Lower half of a drone's body; 150 a year. Datum: y aft from the spinner's tip, z up from the propeller's axis.
- Runs from y 270 to 1460. Its edge meets the upper half at half width/height 121/5 (y 270), 138/20 (680), 112/−15 (1050), 47/−78 (1460).
- A 250 mm wing chord, 3.5° nose up, lies in that edge; leading edge at y 640.
- Camera well: 152 mm across, y 975. Parachute door: y 1072 to 1316, 144 mm wide in front, 94 behind.
- Left vent panel: collar 142.4 × 43.4 mm, centred at y 382.5, z −30.
- Launch bars, 11 mm: y 467 and 884, z −42.
- Also passing through: aerials, a camera lead, drain hoses and the tail boom's bolt.
- At launch, 5.8 kg of petrol in a flexible tank pushes with 515 N; frames and ribs support the belly. Leaked petrol must drain.
- Rain, sun, petrol.

Petrol decides the material. PPSU isn't crazed by it, whereas polycarbonate would be. Bare PPSU turns brittle in the sun, so the hull is plasma-treated and painted outside. One sheet is vacuum-formed and then trimmed on a router, which suits 150 large shells a year better than laying up laminate.

Forming asks for sides that release from the tool, so the hull narrows from its edge down to the belly along its whole length.

The wall is 1.6 mm. That makes a shell of roughly 0.7 kg, and frames and ribs stiffen it where the fuel pushes, so a thicker skin would mostly add mass.

All openings are cut after forming. The door opening has 14 mm corner radii, which spare the sheet from cracks. The launch bars get 11.5 mm holes, so that the bars don't bear on the thin edge. A 5 mm hole in the keel drains the tank's bay, and two of 3 mm drain the nose bay and the tail end. Four holes of 3.5 mm in the left side air the tank's bay.

The model, in build123d:

```python
"""Hull."""

import math
from bisect import bisect
from collections import namedtuple
from functools import cache
from build123d import *

BOND = 0.1  # glue line
SLIP = 0.2  # play of a drain hose in its hole
POD = [
    (70, 36, -39, 42, 0, 2, 2),
    (78, 45, -45, 45, 0, 2, 2),
    (100, 70, -59, 49, 5, 2.3, 2),
    (140, 97, -76, 53, 11, 2.9, 2.1),
    (200, 110, -86, 59, 17, 3.6, 2.2),
    (270, 121, -89, 64, 26, 4.4, 2.3),
    (400, 133, -90, 76, 37, 5.5, 2.3),
    (520, 137, -88, 86, 42, 6, 2.3),
    (680, 138, -87, 94, 45, 6, 2.3),
    (890, 135, -86, 86, 44, 6, 2.3),
    (1050, 112, -88, 62, 28, 6, 2.3),
    (1250, 76, -94, 18, 13, 5, 2.3),
    (1460, 47, -102, -52, 4, 4, 2.4),
    (1540, 39, -103, -58, 3, 3, 2.4),
    (1600, 30, -103, -73, 2, 2.5, 2.2),
    (1660, 14, -101, -93, 1, 2, 2),
]
POD_WALL = 1.6
DECK_LEAN = 3  # draft of the deck's sides
NOSE_Y, FIREWALL_Y, POD_END = 78, 270, 1460
POD_BLANK = FIREWALL_Y - 24, POD_END + 24  # hull and deck before their ends are trimmed
TANK_FRAME_Y = 476
WING_FRAME_Y = 893
BILGE_YS = (655, 765)
BAR_D = 11
BAR_Z = -42
BAR_SETBACK = 9
BAR_FRAMES = (TANK_FRAME_Y, WING_FRAME_Y)
BAR_YS = [frame - BAR_SETBACK for frame in BAR_FRAMES]
DRAIN_YS, DRAIN_D, TANK_DRAIN_Y, TANK_DRAIN_D = (400, 1337), 3, 488, 5  # in the keel
TANK_VENT_ANGLES, TANK_VENT_D = (44, 46, 48, 50), 3.5  # a row of holes in the left chine airs the tank bay, through the front bilge rib
BOOM_Z = -78
BOOM_BOLT_Y = 1400
Opening = namedtuple("Opening", "side front rear half_front half_rear latch swing buffer")
DOOR = Opening(-1, 1072, 1316, 72, 47, 1090, 175, 1429)
CORNER_R = 14
SUMP_HOSE = 6
SUMP_TURN, SUMP_OUTLET_ANGLE = (72, 918, 14), 48  # the hose turns down there, beside the turret's well, and ends flush in the left chine
VENT_YS = (305, 460)
VENT_ZS = (-58, -2)
SIDE_AERIAL = (530, 5, 36, 82)  # y, z of its root, droop, length
TRAP_DRAIN = (96, 290)
TRAP_HOSE = 4
TRAP_OUTLET_ANGLE = 30
Panel = namedtuple("Panel", "le_root chord_root le_tip chord_tip span thickness camber wall")
CENTRE = Panel(-75, 250, -75, 250, 580, 0.14, 0.02, 1)
SPAR_Y = 715
WING_Z = 17.5
INCIDENCE = 3.5
SADDLE_GAP, SADDLE_RUN_OUT = 0.3, 10
TURRET_AT = (0, 975, -150)
WELL_R = 76
CAMERA_LEAD_Y = 884


def brick(xs, ys, zs):
    """A block between those x, y and z."""
    low = [min(v) for v in (xs, ys, zs)]
    return Solid.make_box(*(abs(v[1] - v[0]) for v in (xs, ys, zs)), Plane(low))


def rod(start, end, d):
    way = Vector(end) - Vector(start)
    return Solid.make_cylinder(d / 2, way.length, Plane(start, z_dir=way))


def peg(place, d, z0, z1):
    """A cylinder on the z axis of a place."""
    return place * rod((0, 0, z0), (0, 0, z1), d)


def both(size):
    return -size, size


def cut(*tools):
    for tool in tools:
        add(tool, mode=Mode.SUBTRACT)


def facing(origin, z_dir, x_dir=None):
    return (Plane(origin, x_dir=x_dir, z_dir=z_dir) if x_dir else Plane(origin, z_dir=z_dir)).location


def spot(place, x=0, y=0, z=0):
    return (place * Pos(x, y, z)).position


def way(place, x=0, y=0, z=0):
    return spot(place, x, y, z) - place.position


def polar(r, degrees):
    return r * math.cos(math.radians(degrees)), r * math.sin(math.radians(degrees))


def across(place):
    """The same place on the right of the aircraft, for a mirrored or symmetric piece."""
    p, x, z = place.position, way(place, x=1), way(place, z=1)
    return facing((-p.X, p.Y, p.Z), (-z.X, z.Y, z.Z), (x.X, -x.Y, -x.Z))


def pair(*places):
    return [*places, *map(across, places)]


def smooth(points):
    return Edge.make_spline([Vector(p) for p in points], parameters=list(range(len(points))))


def closed(*curves):
    """A wire through smooth runs of points, with straight lines between them."""
    edges = []
    for curve, following in zip(curves, curves[1:] + curves[:1]):
        edges += [smooth(curve)] if len(curve) > 1 else []
        if math.dist(curve[-1], following[0]) > 1e-6:
            edges.append(Edge.make_line(curve[-1], following[0]))
    return Wire(edges)


WING = Pos(0, SPAR_Y, WING_Z) * Rot(-INCIDENCE, 0, 0)
PARTING = [(0, 0), (NOSE_Y + 40, 0), (FIREWALL_Y, 5), *((p.Y, p.Z) for p in (spot(WING, y=-100), spot(WING, y=200))), (POD_END, -78), (1700, -101)]


def parting(y, blend=20):
    """Height of the seam between hull and deck; along the wing it lies in the chord plane."""
    slopes = [(b[1] - a[1]) / (b[0] - a[0]) for a, b in zip(PARTING, PARTING[1:])]
    ramp = lambda run: max(run, 0) if abs(run) > blend else (run + blend) ** 2 / (4 * blend)
    return sum((after - before) * ramp(y - knee[0]) for before, after, knee in zip(slopes, slopes[1:], PARTING[1:]))


@cache
def pod_row(y):
    """The pod's sizes at y, on curves that pass through the rows and never overshoot them."""
    k = min(max(bisect([row[0] for row in POD], y) - 1, 0), len(POD) - 2)
    rate = lambda i, c: (POD[i + 1][c] - POD[i][c]) / (POD[i + 1][0] - POD[i][0])

    def slope(i, c):
        p, q = rate(max(i - 1, 0), c), rate(min(i, len(POD) - 2), c)
        return 2 * p * q / (p + q) if p * q > 0 else 0

    h = POD[k + 1][0] - POD[k][0]
    t = (y - POD[k][0]) / h
    return [(1 + 2 * t) * (1 - t) ** 2 * POD[k][c] + t * (1 - t) ** 2 * h * slope(k, c) + t * t * (3 - 2 * t) * POD[k + 1][c] + t * t * (t - 1) * h * slope(k + 1, c) for c in range(1, 7)]


def pod_point(y, side, angle, inset=0, thick=0):
    """x and z on the left of the deck (side 1) or hull (-1), inset under the skin; angle is 0 at the seam and 90 on the centre line. thick: of a square-cut plate that must fit there."""

    def skin(y, angle):
        half, keel, crown, lean, below, above = pod_row(y)
        top, lean, power = (crown, DECK_LEAN, above) if side > 0 else (keel, lean, below)
        u, r = polar(1, angle)
        swell = (abs(u) ** power + abs(r) ** power) ** (-1 / power)
        return complex((half - lean * r * swell) * u * swell, parting(y) + (top - parting(y)) * r * swell)

    here, along = skin(y, angle), skin(y, angle + 0.01) - skin(y, max(angle - 0.01, 0))
    outward = along / abs(along) * -1j * side
    taper = ((skin(y + 2, angle) - skin(y - 2, angle)) / 4 / outward).real
    point = here - outward * (inset * math.hypot(1, taper) + abs(taper) * thick / 2)
    if angle == 0:
        point += along * (here.imag - point.imag) / along.imag
    return point.real, point.imag


def pod_curve(y, side, inset=0, thick=0, gap=0, steps=16):
    """Points across the deck or hull, from the left seam to the right one."""
    rim = min(pod_point(y, s, 0, inset, thick)[0] for s in both(1)), parting(y) + side * gap
    left = [rim, *(pod_point(y, side, 90 * k / steps, inset, thick) for k in range(1, steps + 1))]
    return [(x, y, z) for x, z in left] + [(-x, y, z) for x, z in left[-2::-1]]


def pod_where(y, side, inset=0, x=None, z=None):
    """The point of the skin that has that x, or that z."""
    low, high = 0, 90
    for _ in range(30):
        at = pod_point(y, side, (low + high) / 2, inset)
        low, high = ((low + high) / 2, high) if (at[0] > abs(x) if z is None else side * at[1] < side * z) else (low, (low + high) / 2)
    return Vector(math.copysign(at[0], x or 1), y, at[1])


def pod_place(y, side, angle, hand=1):
    """A place on the skin whose z points straight out of it; hand is 1 on the left and -1 on the right."""
    at = lambda y, angle: Vector(hand * pod_point(y, side, angle)[0], y, pod_point(y, side, angle)[1])
    outward = (at(y + 1, angle) - at(y - 1, angle)).cross(at(y, angle + 0.5) - at(y, angle - 0.5))
    return facing(at(y, angle), outward * side * hand)


def stations(y0, y1):
    count = max(4, math.ceil((y1 - y0) / (10 if y0 < NOSE_Y + 20 else 24)))
    return [y0 + (y1 - y0) * k / count for k in range(count + 1)]


@cache
def pod_shell(side, y0, y1, outer, inner):
    """A layer of the deck or hull between two depths under the skin."""
    return Solid.make_loft([closed(pod_curve(y, side, outer, gap=BOND / 2), pod_curve(y, side, inner, gap=BOND / 2)[::-1]) for y in stations(y0, y1)])


def planform(panel, x):
    """Leading edge and chord at x."""
    share = x / panel.span
    return panel.le_root + (panel.le_tip - panel.le_root) * share, panel.chord_root + (panel.chord_tip - panel.chord_root) * share


def foil_point(panel, x, s, inset=0):
    """y and z of a four-digit aerofoil; s runs from -1 at the trailing edge below, round the nose, to 1 above."""
    nose, chord = planform(panel, x)

    def skin(s):
        t = s * s
        half = 5 * panel.thickness * chord * (0.2969 * abs(s) - 0.126 * t - 0.3516 * t**2 + 0.2843 * t**3 - 0.1036 * t**4) + panel.wall * t
        return complex(nose + chord * t, 6.75 * panel.camber * chord * t * (1 - t) ** 2 + math.copysign(half, s))

    along = skin(s + 1e-6) - skin(s - 1e-6)
    point = skin(s) - inset * 1j * along / abs(along)
    return point.real, point.imag


def foil_curve(panel, x, inset=0, steps=20):
    end = 0.95 if inset > 0 else 1
    return [(x, *foil_point(panel, x, end * k / steps, inset)) for k in range(-steps, steps + 1)]


TURRET = Pos(TURRET_AT)
AFT = (0, 1, 0)
DOWN = (0, 0, -1)
BOOM_BOLT = facing((0, BOOM_BOLT_Y, BOOM_Z - 19), DOWN)
SIDE_AERIAL_ROOT = facing(pod_where(SIDE_AERIAL[0], -1, z=SIDE_AERIAL[1]), way(Rot(0, SIDE_AERIAL[2], 0), x=1), AFT)
TANK_DRAIN = Pos(0, TANK_DRAIN_Y, pod_row(TANK_DRAIN_Y)[1])
TRAP_OUTLET = pod_place(TRAP_DRAIN[1], -1, TRAP_OUTLET_ANGLE)
SUMP_OUTLET = pod_place(SUMP_TURN[1], -1, SUMP_OUTLET_ANGLE)
TANK_VENTS = [pod_place(BILGE_YS[0], -1, angle) for angle in TANK_VENT_ANGLES]


def half_width(opening, y):
    return opening.half_front + (opening.half_rear - opening.half_front) * (y - opening.front) / (opening.rear - opening.front)


def outline(opening, grow=0, wider=0):
    """An opening seen from above, grown all round."""
    half = lambda y: half_width(opening, y) + grow + wider
    front, rear = opening.front - grow, opening.rear + grow
    with BuildSketch() as sketch:
        Polygon((-half(front), front), (half(front), front), (half(rear), rear), (-half(rear), rear), align=None)
        fillet(sketch.vertices(), CORNER_R + grow)
    return sketch.face()


def shaft_of(opening, grow=0, zs=(-150, 150)):
    return Solid.extrude(Pos(0, 0, min(zs)) * outline(opening, grow), (0, 0, abs(zs[1] - zs[0])))


def vent_outline(grow=0, ys=VENT_YS, zs=VENT_ZS, radius=8):
    """A window in the pod's side, seen from the left."""
    with BuildSketch() as sketch:
        with Locations((sum(ys) / 2, sum(zs) / 2)):
            RectangleRounded(ys[1] - ys[0] + 2 * grow, zs[1] - zs[0] + 2 * grow, radius + grow)
    return sketch.face()


def from_left(face):
    return Solid.extrude(Plane.YZ.offset(60) * face, (100, 0, 0))


def wing_saddle():
    """The wing's room in the pod's sides; it runs out behind the trailing edge."""
    section = closed(foil_curve(CENTRE, -200, -SADDLE_GAP), [(-200, sum(planform(CENTRE, 0)) + SADDLE_RUN_OUT, 0)])
    return WING * Solid.extrude(Face(section), (400, 0, 0))


def pod_half(side):
    return pod_shell(side, *POD_BLANK, 0, POD_WALL) & brick(both(200), (FIREWALL_Y, POD_END), both(200))


with BuildPart() as hull:
    add(pod_half(-1))
    cut(wing_saddle(), shaft_of(DOOR), peg(TURRET, 2 * WELL_R, 0, 120), from_left(vent_outline(-6, radius=12)))
    cut(*(rod((-150, y, BAR_Z), (150, y, BAR_Z), BAR_D + 0.5) for y in BAR_YS))
    cut(*(peg(Pos(0, y, 0), DRAIN_D, -105, -80) for y in DRAIN_YS), peg(TANK_DRAIN, TANK_DRAIN_D, -3, 5), peg(TRAP_OUTLET, TRAP_HOSE + SLIP, -5, 3))
    cut(*(peg(vent, TANK_VENT_D, -4, 2) for vent in TANK_VENTS), peg(SUMP_OUTLET, SUMP_HOSE + SLIP, -5, 3))
    cut(peg(BOOM_BOLT, 11, -5, 10), peg(Pos(0, CAMERA_LEAD_Y, 0), 4, -95, -80), *(peg(root, 6 + BOND, -5, 5) for root in pair(SIDE_AERIAL_ROOT)))

result = hull.part
```
